- Job: tie the two upper side rails of a mobile robot's base frame together at the frame's front or rear end, and keep the frame square.
- Side rails: steel box tubes 50 mm wide and 30 mm high, with inner faces 522 mm apart. Their ends lie in one upright plane.
- A flat deck lies on the rails' top faces and should bear on this part too.
- A sheet panel stands flat against the plane of the rails' ends. Deck and panel are both screwed to other members.
- Load: a person leaning on the deck's edge, 500 N at mid-span.
- The robot runs on a battery, so spare mass is unwelcome.
- Dry indoor use.
- Ten a year.

This is a plain beam between two weld seams, so I saw it from S235 box tube, which welds to the side rails without fuss. The length is the 522 mm between them. A 50 × 30 mm section laid flat matches the rails' height, so deck and panel find flush faces.

The load decides little: 500 N × 522 mm / 4 = 65 N m on a section modulus of 3.0 cm³ gives 22 MPa, even if the welds are counted as hinges. Nothing is screwed into the part, so the wall needs no depth for threads and can be 2 mm. A 4 mm wall would nearly double the mass, from 1.25 to 2.4 kg. There are no holes. The coat goes on after the frame is welded.

The part in CadQuery (millimetres):

```python
"""End rail."""

import cadquery as cq

DECK_HALF = 315
INSET = 4
FRAME_TUBE = 30
FRAME_WIDE = 50
FRAME_HALF = DECK_HALF - INSET
LIGHT_WALL = 2

wide = FRAME_WIDE
long = 2 * (FRAME_HALF - FRAME_WIDE)
wall = LIGHT_WALL

result = (
    cq.Workplane("XZ")
    .rect(wide, FRAME_TUBE)
    .rect(wide - 2 * wall, FRAME_TUBE - 2 * wall)
    .extrude(long / 2, both=True)
)
```
